This part carries the free end of a sampling arm's shoulder axle. Ten a year, used outdoors.

It stands on a flat steel cross bar. Take z square off the bar's top face, x up the slope of the rover's legs and y to the right, from the arm's centre plane. The bar has M3 threads at x −13.5 and 1.5, y −50, and spans x −18.5 to 6.5.

The axle lies along y at x 0, z 14. It runs in a flanged ball bearing 8 mm in diameter, 4 mm wide, its flange 0.9 mm thick; the bearing's inner end is at y −33.9 and its flange faces outwards.

A rocker swings on the axle. Everything from y −35 inwards belongs to it, and its corner dips 2 mm below the bar's top face near x −28. Expect 40 N on the bearing in any direction across the axle.

One upright plate and one foot make this a laser-cut part with a single bend. I use 2 mm aluminium, anodised. At 40 N the bearing presses on its seat with 40 / (8 x 2) = 2.5 MPa, so stiffness matters more than strength.

The inner face stands at y −35, the edge of the rocker's space. The outer face at y −37 then meets the back of the bearing's flange. The seat is reamed to 8.03 mm and the bearing is bonded in, because a press fit in 2 mm of sheet would hold poorly.

The foot turns outwards, because the bar's threads lie there and the space inside belongs to the rocker. It reaches y −58 and has two 3.4 mm holes over the bar's threads. It is 104 mm long, with a 14 mm slot near each end. The upright narrows from 66 mm at its base to 46 mm at the top, 46 mm above the bar.

CAD program (CadQuery, mm):

```python
"""Left stand side."""

import cadquery as cq


def grid(dx, dy, x=0, y=0):
    """The corners of a rectangle dx by dy round (x, y)."""
    return [(x + i * dx / 2, y + j * dy / 2) for i in (-1, 1) for j in (-1, 1)]


CLEAR_M3 = 3.4
FRONT_BAR_AT = 252
ARM_T = 2
ARM_AT = 246
STAND_H, STAND_TOP, STAND_BASE, STAND_Y, STAND_FOOT_L, STAND_FOOT_Y = 46, 46, 66, 35, 104, 58
STAND_HOLES = grid(15, 100)  # about the cross bar
BEARING_SEAT = 8.03
SHOULDER_H = 14

t, top, base = ARM_T, STAND_TOP / 2, STAND_BASE / 2
bar, outer = ARM_AT - FRONT_BAR_AT, -(STAND_Y + t)
root = outer - t

wall = (
    cq.Workplane("XZ", origin=(0, -STAND_Y, 0))
    .polyline([(-top, STAND_H), (top, STAND_H), (base, 9), (base, 2 * t), (-base, 2 * t), (-base, 9)])
    .close()
    .moveTo(0, SHOULDER_H)
    .circle(BEARING_SEAT / 2)
    .extrude(t)
    .edges("|Y")
    .edges(">Z")
    .fillet(1)
)

# A quarter turn from the wall's lower edge to the foot
bend = (
    cq.Workplane("XY", origin=(0, root, 2 * t))
    .center(0, 1.5 * t)
    .rect(STAND_BASE, t)
    .revolve(90, (0, -1.5 * t), (-1, -1.5 * t))
)

foot_w = STAND_FOOT_Y + root - 2
foot = (
    cq.Workplane("XY")
    .box(STAND_FOOT_L, foot_w, t, centered=(True, False, False))
    .edges("|Z")
    .fillet(3)
    .translate((0, -STAND_FOOT_Y, 0))
)
neck = (
    cq.Workplane("XY")
    .box(STAND_BASE, STAND_FOOT_Y - 3 + root, t, centered=(True, False, False))
    .translate((0, 3 - STAND_FOOT_Y, 0))
)
foot = (
    foot.union(neck)
    .faces(">Z")
    .workplane(origin=(0, 0, 0))
    .pushPoints([(bar + x, y) for x, y in STAND_HOLES if y < 0])
    .hole(CLEAR_M3)
)
slots = (
    cq.Workplane("XY")
    .pushPoints([(-38, 6 - STAND_FOOT_Y), (38, 6 - STAND_FOOT_Y)])
    .slot2D(14, 3.4)
    .extrude(t)
)

result = wall.union(bend).union(foot.cut(slots))
```
